Six propellers of 195 mm diameter stand on a 272 mm radius, every 60° from +x, on a toy aircraft. They need one body that keeps walls away from them and also roofs the electronics in the middle.

Heights are from the ground. The blade tips run at 72 to 76 mm. The body rests on six radial arms, 4 mm wide, whose tops are at 41.5 mm. At radius 108 a post stands on each arm and holds the body down: its stem is 4.6 mm along the arm by 13 across, and its head 9.5 x 16.5, with the underside at 76.2. The post is put in from above.

In the middle, leave room for a cover of 34 mm radius up to height 62, its brim of 41 mm radius up to 43.7, wires that loop out to 51 mm below height 57, and an aerial 15 mm off centre up to 84. The electronics there give off heat. A thin decorative skin will cover the top.

Keep within 900 x 820 x 130 mm and 130 g. It will hit walls often and must spring back. 50,000 a year.

Repeated knocks and 130 g for something 800 mm wide call for bead foam. I use expanded polypropylene, steam-moulded in one piece: about 2.95 litres at 40 g a litre is 118 g.

Each ring is 260 mm outside and 230 inside. That leaves 17.5 mm round the blade tips and keeps a wall 32.5 mm from them. The tips run up to 5 mm above the rings' tops at 71: a wall still meets a ring first, but a hand laid over a ring can reach the blades. Higher rings would still be open on top, so the box and the manual must warn to keep hands, hair and faces away until the propellers stand still. The rings are 29.5 mm deep with 3.5 mm rounded edges, and webs with round notches join them to each other and to a central rim.

The roof is a 12 mm thick dome of 200 mm radius. Six rounded triangular vents between the arms let the heat out.

At each post a boss of 28 mm diameter hangs under the dome, with a slot for the stem. The pocket's floor is at 77, so the post's head sinks 0.8 mm into the foam and takes up the play.

The tool parts at the rings' mid height, where they are widest, with 2° of draft each way.

The model, in build123d:

```python
"""Guard body."""

import math
from functools import cache
from build123d import *

ARMS = 6
ARM_STEP = 360 / ARMS
ROTOR_R = 272  # circle through the rotor axes
BOOM = 4
BOOM_Z = 39.5
BOOM_TOP = BOOM_Z + BOOM / 2
RING_OUT, RING_IN = 130, 115
RING_TOP = 71
RING_MID = (BOOM_TOP + RING_TOP) / 2
RING_EDGE = 3.5
FOAM_DRAFT = 2
RIM_OUT, RIM_IN = 153, 140
NOTCH_OUT, NOTCH_IN, NOTCH_RIM = 9.5, 8, 5  # radii outside and inside a web, and between ring and rim
RIM_KNEE, RIM_DIP, RIM_SPAN = 132, 6, 20  # behind each gap the rim falls away from this radius, by so much, over so many degrees
STEAM_D, STEAM_DEPTH, STEAM_Z = 4, 0.2, 59.5  # marks that the mould's steam vents leave on the rings' walls
STEAM_STEP, STEAM_SPAN = 10, 200  # degrees from mark to mark, and of each ring's open outside
DOME_TOP, DOME_R, DOME_WALL = 117.5, 200, 12
DOME_Z = DOME_TOP - DOME_R
DOME_COVE = 6
CEILING_Z = 61  # under the rim
VENT_Z = 96  # the level at which the vent's outline is given
VENT_TIP, VENT_END = 67, 125.5
VENT_TIP_R, VENT_CORNER_R, VENT_EDGE = 13.5, 10, 1.5
VENT_SPREAD = 28
VENT_DRAFT = 10
VENT_PLAY = 0.7  # all round, for the decorative skin where it dips into the vents
POST_R = 108
FOAM_BOSS_D, FOAM_BOSS_Z = 28, 57
POCKET_L, POCKET_W, POCKET_Z = 10.5, 17.5, 77
POST_L, POST_W = 4.6, 13
UP = (Align.CENTER, Align.CENTER, Align.MIN)


def tan(angle):
    return math.tan(math.radians(angle))


def polar(radius, angle, aside=0):
    """The point at that radius and angle, moved aside to the left."""
    c, s = math.cos(math.radians(angle)), math.sin(math.radians(angle))
    return radius * c - aside * s, radius * s + aside * c


def level(z):
    return Plane.XY.offset(z)


def nestled(a, ra, b, rb):
    """The point at ra from a and at rb from b, on the right of the line from a to b."""
    way, span = (b - a).normalized(), (b - a).length
    along = (ra**2 - rb**2 + span**2) / (2 * span)
    return a + way * along + Vector(way.Y, -way.X) * math.sqrt(ra**2 - along**2)


def toward(a, b, distance):
    return a + (b - a).normalized() * distance


def body_plan():
    """Six rings on a central rim, joined by webs, with a rounded gap behind each web."""
    centre, ring, next_ring = Vector(), Vector(ROTOR_R, 0), Vector(polar(ROTOR_R, ARM_STEP))
    outer = nestled(ring, RING_OUT + NOTCH_OUT, next_ring, RING_OUT + NOTCH_OUT)
    inner = nestled(next_ring, RING_OUT + NOTCH_IN, ring, RING_OUT + NOTCH_IN)
    first = nestled(ring, RING_OUT + NOTCH_RIM, centre, RIM_OUT + NOTCH_RIM)
    second = nestled(centre, RIM_OUT + NOTCH_RIM, next_ring, RING_OUT + NOTCH_RIM)
    with BuildLine() as lobe:
        start = toward(ring, outer, RING_OUT)
        ThreePointArc((start.X, -start.Y), (ROTOR_R + RING_OUT, 0), start)
        RadiusArc(start, toward(next_ring, outer, RING_OUT), NOTCH_OUT)
    with BuildSketch() as gap:
        with BuildLine():
            stops = [
                (toward(ring, first, RING_OUT), RING_OUT),
                (toward(ring, inner, RING_OUT), -NOTCH_IN),
                (toward(next_ring, inner, RING_OUT), RING_OUT),
                (toward(next_ring, second, RING_OUT), -NOTCH_RIM),
                (toward(centre, second, RIM_OUT), RIM_OUT),
                (toward(centre, first, RIM_OUT), -NOTCH_RIM),
            ]
            for (a, radius), (b, _) in zip(stops, stops[1:] + stops[:1]):
                RadiusArc(a, b, radius)
        make_face()
    with BuildSketch(level(RING_MID)) as plan:
        with BuildLine():
            add([edge.rotate(Axis.Z, k * ARM_STEP) for k in range(ARMS) for edge in lobe.edges()])
        make_face()
        with PolarLocations(ROTOR_R, ARMS):
            Circle(RING_IN, mode=Mode.SUBTRACT)
        with PolarLocations(0, ARMS):
            add(gap.sketch, mode=Mode.SUBTRACT)
    return plan.sketch


def dome_z(radius, grow=0):
    return DOME_Z + math.sqrt((DOME_R + grow) ** 2 - radius**2)


def dome_foot(z, grow=0):
    """The dome's radius at that height."""
    return math.sqrt((DOME_R + grow) ** 2 - (z - DOME_Z) ** 2)


@cache
def dome(grow, radius):
    """The dome grown by so much, with its cove and the rim round it out to that radius."""
    with BuildPart() as solid:
        with BuildSketch(Plane.XZ) as section:
            with BuildLine():
                foot = (dome_foot(RING_TOP + grow, grow), RING_TOP + grow)
                Polyline(foot, (radius, RING_TOP + grow), (radius, BOOM_TOP + RING_EDGE), (0, BOOM_TOP + RING_EDGE), (0, DOME_TOP + grow))
                RadiusArc((0, DOME_TOP + grow), foot, DOME_R + grow)
            make_face()
            fillet(section.vertices().sort_by_distance(foot)[0], DOME_COVE - grow)
        revolve(axis=Axis.Z)
    return solid.part


@cache
def dome_room(grow=0):
    """The hollow under the dome and its rim."""
    with BuildPart() as room:
        with BuildSketch(Plane.XZ) as section:
            with BuildLine():
                inner = grow - DOME_WALL
                cove = (RIM_IN + grow - (CEILING_Z - BOOM_TOP) * tan(2 * FOAM_DRAFT), CEILING_Z + grow)
                foot, crown = (dome_foot(CEILING_Z + grow, inner), CEILING_Z + grow), (0, DOME_TOP + inner)
                Polyline(foot, cove, (RIM_IN + grow, BOOM_TOP), (0, BOOM_TOP), crown)
                RadiusArc(crown, foot, DOME_R + inner)
            make_face()
            fillet([section.vertices().sort_by_distance(corner)[0] for corner in (cove, foot)], DOME_COVE)
        revolve(axis=Axis.Z)
    return room.part


def vent_edges(part):
    """Where the six funnels meet the dome's outside."""
    crown = part.faces().filter_by(GeomType.SPHERE).sort_by(lambda f: f.bounding_box().max.Z)[-1]
    return [edge for wire in crown.inner_wires() for edge in wire.edges()]


def vent_stops(at_tip, at_end):
    """A vent's outline along +x, grown by so much at its tip and at its wide end: anticlockwise, each point with the radius of the arc from it (0 for a line)."""
    tip = Vector(VENT_TIP + VENT_TIP_R, 0)
    side = Vector(polar(1, VENT_SPREAD))
    start = tip + Vector(polar(VENT_TIP_R - VENT_CORNER_R, VENT_SPREAD + 90))
    corner = start + side * (math.sqrt(start.dot(side) ** 2 + (VENT_END - VENT_CORNER_R) ** 2 - start.length**2) - start.dot(side))
    tip_r, corner_r, span = VENT_TIP_R + at_tip, VENT_CORNER_R + at_end, corner - tip
    square = Vector(polar(1, math.degrees(math.atan2(span.Y, span.X) + math.acos((tip_r - corner_r) / span.length))))
    a, b, c = corner + corner.normalized() * corner_r, corner + square * corner_r, tip + square * tip_r
    return [((a.X, -a.Y), VENT_END + at_end), ((a.X, a.Y), corner_r), ((b.X, b.Y), 0), ((c.X, c.Y), tip_r), ((c.X, -c.Y), 0), ((b.X, -b.Y), corner_r)]


def vent_plan(stops, z):
    with BuildSketch(level(z)) as plan:
        with BuildLine():
            for (a, radius), (b, _) in zip(stops, stops[1:] + stops[:1]):
                RadiusArc(a, b, -radius) if radius else Line(a, b)
        make_face()
    return plan.sketch


def funnel_at(z):
    """How much wider a vent is at that level."""
    return (z - VENT_Z) * tan(VENT_DRAFT)


@cache
def vent(grow):
    """A vent's funnel, through the whole dome."""
    with BuildPart() as funnel:
        low = grow + funnel_at(FOAM_BOSS_Z)
        extrude(vent_plan(vent_stops(low, low), FOAM_BOSS_Z), DOME_TOP - FOAM_BOSS_Z)
        draft(funnel.faces().filter_by(lambda f: abs(f.normal_at().Z) < 0.5), level(FOAM_BOSS_Z), -VENT_DRAFT)
    return funnel.part


@cache
def post_slot():
    with BuildPart() as slot:
        with BuildSketch(level(FOAM_BOSS_Z)):
            Rectangle(POST_L + 0.3, POST_W + 0.3)
        with BuildSketch(level(POCKET_Z)):
            Rectangle(POST_L + 1.3, POST_W + 1.3)
        loft()
        with BuildSketch(level(POCKET_Z)):
            RectangleRounded(POCKET_L, POCKET_W, 1)
        extrude(amount=DOME_TOP - POCKET_Z, taper=-FOAM_DRAFT)
    return slot.part


@cache
def foam_boss():
    """Hangs under the dome; its slanted top ends inside the dome's wall."""
    top = dome_z(POST_R, -DOME_WALL / 2)
    with BuildPart() as boss:
        with Locations((0, 0, FOAM_BOSS_Z)):
            Cone(FOAM_BOSS_D / 2, FOAM_BOSS_D / 2 + (DOME_TOP - FOAM_BOSS_Z) * tan(FOAM_DRAFT), DOME_TOP - FOAM_BOSS_Z, align=UP)
        fillet(boss.edges().sort_by(Axis.Z)[0], RING_EDGE - 1)
        split(bisect_by=Plane((0, 0, top), z_dir=(POST_R, 0, top - DOME_Z)), keep=Keep.BOTTOM)
    return boss.part


@cache
def rim_dip():
    """What the rim lacks behind a gap: a slope with a round edge, deepest in the middle and running out at the rings."""
    with BuildPart() as dip:
        for share in (-1, -0.5, 0, 0.5, 1):
            start, edge = (RIM_KNEE, RING_TOP + 0.3), (RIM_OUT + 0.2, RING_TOP + 0.3 - RIM_DIP * (1 - share**2))
            with BuildSketch(Plane.XZ.rotated((0, 0, share * RIM_SPAN / 2))) as section:
                Polygon(start, edge, (RIM_OUT + 0.3, RING_MID), (RIM_OUT + 1, RING_MID), (RIM_OUT + 1, RING_TOP + 2), (RIM_KNEE, RING_TOP + 2), align=None)
                fillet(section.vertices().sort_by_distance(edge)[0], RING_EDGE + 0.5)
        loft()
    return dip.part


def steam_places():
    """The steam vents of the ring on +x, each with its z pointing out of the foam."""
    inset = (STEAM_Z - RING_MID) * tan(FOAM_DRAFT)
    outside = [(RING_OUT - inset, angle, 90 - FOAM_DRAFT) for angle in range(-STEAM_SPAN // 2, STEAM_SPAN // 2 + 1, STEAM_STEP)]
    inside = [(RING_IN + inset, angle + STEAM_STEP / 2, FOAM_DRAFT - 90) for angle in range(0, 360, STEAM_STEP)]
    return [Pos(ROTOR_R, 0, STEAM_Z) * Rot(0, 0, angle) * Pos(radius, 0, 0) * Rot(0, tilt, 0) for radius, angle, tilt in outside + inside]


with BuildPart() as body:
    extrude(body_plan(), RING_TOP - RING_MID)
    draft(body.faces().filter_by(lambda f: abs(f.normal_at().Z) < 0.5), level(RING_MID), FOAM_DRAFT)
    fillet(body.faces().sort_by(Axis.Z)[-1].edges(), RING_EDGE)
    mirror(about=level(RING_MID))
    add(dome(0, RIM_IN))
    add(dome_room(), mode=Mode.SUBTRACT)
    underside = body.faces().sort_by(Axis.Z)[0]
    fillet(underside.inner_wires().sort_by_distance((0, 0, BOOM_TOP))[0].edges(), RING_EDGE)
    with PolarLocations(0, ARMS, ARM_STEP / 2):
        add(vent(VENT_PLAY), mode=Mode.SUBTRACT)
    fillet(vent_edges(body.part), VENT_EDGE + VENT_PLAY)
    with PolarLocations(POST_R, ARMS):
        add(foam_boss())
        add(post_slot(), mode=Mode.SUBTRACT)
    with PolarLocations(0, ARMS, ARM_STEP / 2):
        add(rim_dip(), mode=Mode.SUBTRACT)
    with PolarLocations(0, ARMS):
        with Locations(steam_places()):
            Cone(STEAM_D / 2 - STEAM_DEPTH, STEAM_D / 2 + STEAM_DEPTH, 2 * STEAM_DEPTH, mode=Mode.SUBTRACT)

result = body.part
```
